- Upright plate that joins a robot's lift carriage to its guides; 120 a year.
- Datum: y from the turning axis, z from the floor with the lift at zero.
- One face: four guide blocks, 34 mm wide, at y ±65, z 110 and 178. Each has M4 threads, 5 mm deep, at ±13 mm both ways. The rear pair needs a side reference.
- Other face: a horizontal plate from z 170 to 186, with M6 threads at y 0, ±35 and ±90, and 6 mm dowels at y ±65, all at z 178. Gussets below it have M5 threads at y ±93, z 108 and 150.
- Travel is 46 mm between buffers at z 68 and 226. They are 20 mm across, at y 0 and ±25, 6 mm out from the blocks' face.
- A sensor flag takes M3 screws on the front edge, y -101, at z 120 and 136.
- Loads: up to 100 N m from the arm; about 9 kN on three buffers.

Travel sets the height: buffers 158 mm apart, less 46 mm, leave 112 mm. The plate is 202 mm wide and 12 mm thick, milled from 6061 to keep the moving mass low.

A rib 5 mm wide and 2 mm high stands on the blocks' face. The rear blocks are pushed against it, which sets the plate parallel to the rail. Face and rib are cut in one set-up.

The arm's moment alone loads each block with about 100 N m / (2 x 68 mm) = 735 N, shared by four M4 screws. Their counterbores, 4.5 mm deep from the carriage's side, pass 1 mm clear of the horizontal plate. That leaves 7.5 mm of metal under the heads. The M6 and M5 screws come from the other side, with their heads sunk between and beside the blocks.

The buffers meet the middle of the plate's edges. Each covers about 225 mm² there, so 9 kN on three gives 13 MPa.

CAD program (FreeCAD, mm):

```python
"""Slider plate."""

import FreeCAD as App
import Part
from FreeCAD import Vector


def grid(firsts, seconds):
    return [(a, b) for a in firsts for b in seconds]


def both(half, middle=0):
    return (middle - half, middle + half)


PITCH = {3: 0.5, 4: 0.7, 5: 0.8, 6: 1, 8: 1.25, 12: 1.75}
CLEARANCE = {3: 3.4, 4: 4.5, 5: 5.5, 6: 6.6, 8: 9}
COUNTERBORE = {3: 6.5, 4: 8, 5: 9.5, 6: 11}
SUNK_IN = {3: 4, 4: 4.5, 5: 5.5, 6: 6.5}
EASY = 0.02
HOUSING_X = 18
CORE_W = 342
CORE_LEFT = HOUSING_X - CORE_W / 2
WALL_T = 10
GUIDE_T = 15
GUIDE_X = CORE_LEFT + WALL_T + GUIDE_T  # the face under the rails
RAIL_YS = both(65)
BLOCK_H, BLOCK_ZS, BLOCK_HOLES = 28, (110, 178), grid(both(13), both(13))
BLOCK_W = 34
DATUM_EDGE = (5, 2)
BLOCK_SCREWS = [(y + a, z + b) for y, z in grid(RAIL_YS, BLOCK_ZS) for a, b in BLOCK_HOLES]
SLIDER_X, SLIDER_T, SLIDER_W, SLIDER_Z, SLIDER_TOP = GUIDE_X + BLOCK_H, 12, 196, 88, 200
CARRIAGE_Z = 170
CARRIAGE_T = 16
SLIDER_EDGE = SLIDER_W / 2 + 3
CARRIAGE_SCREW_YS, CARRIAGE_DOWELS = (-90, -35, 0, 35, 90), grid(RAIL_YS, [CARRIAGE_Z + CARRIAGE_T / 2])
GUSSET_YS = both(93)
GUSSET_DROPS = (20, 62)
GUSSET_BACK_SCREWS = grid(GUSSET_YS, [CARRIAGE_Z - z for z in GUSSET_DROPS])
LIFT_FLAG_Z = 128
LIFT_FLAG_HOLES = both(8)
LIFT_FLAG_SCREWS = grid([SLIDER_X + SLIDER_T / 2], [LIFT_FLAG_Z + z for z in LIFT_FLAG_HOLES])


# Each place is a point on the face and the direction of drilling.
def front(y, points):
    return [(Vector(x, y, z), Vector(0, 1, 0)) for x, z in points]


def left(x, points):
    return [(Vector(x, y, z), Vector(1, 0, 0)) for y, z in points]


def right(x, points):
    return [(Vector(x, y, z), Vector(-1, 0, 0)) for y, z in points]


def shifted(points, by):
    return [(a + by[0], b + by[1]) for a, b in points]


def drill(shape, places, d, depth):
    return shape.cut([Part.makeCylinder(d / 2, depth, point, way) for point, way in places])


def tap(shape, places, m, depth):
    shape = drill(shape, places, m, depth)
    return drill(shape, places, round(m - PITCH[m], 1), depth + 3 * PITCH[m])


def ream(shape, places, d, depth):
    return drill(shape, places, d, depth)


def clear(shape, places, m, depth, sunk=0):
    """Clearance holes, counterbored so deep if sunk."""
    shape = drill(shape, places, CLEARANCE[m], depth)
    if sunk:
        shape = drill(shape, places, COUNTERBORE[m], sunk)
    return shape


def block(xs, ys, zs):
    return Part.makeBox(xs[1] - xs[0], ys[1] - ys[0], zs[1] - zs[0], Vector(xs[0], ys[0], zs[0]))


edge = RAIL_YS[1] - BLOCK_W / 2
plate = block((0, SLIDER_T), both(SLIDER_EDGE), (SLIDER_Z, SLIDER_TOP))
plate = plate.fuse(block((-DATUM_EDGE[1], 0), (edge - DATUM_EDGE[0], edge), (SLIDER_Z, SLIDER_TOP)))
plate = plate.removeSplitter()
plate = tap(plate, front(-SLIDER_EDGE, shifted(LIFT_FLAG_SCREWS, (-SLIDER_X, 0))), 3, 8)
plate = clear(plate, right(SLIDER_T, BLOCK_SCREWS), 4, SLIDER_T, sunk=SUNK_IN[4])
plate = clear(plate, left(0, grid(CARRIAGE_SCREW_YS, [CARRIAGE_Z + CARRIAGE_T / 2])), 6, SLIDER_T, sunk=SUNK_IN[6])
plate = clear(plate, left(0, GUSSET_BACK_SCREWS), 5, SLIDER_T, sunk=SUNK_IN[5])
plate = ream(plate, left(0, CARRIAGE_DOWELS), 6 + EASY, SLIDER_T)

result = plate.removeSplitter()
Part.show(result)
```
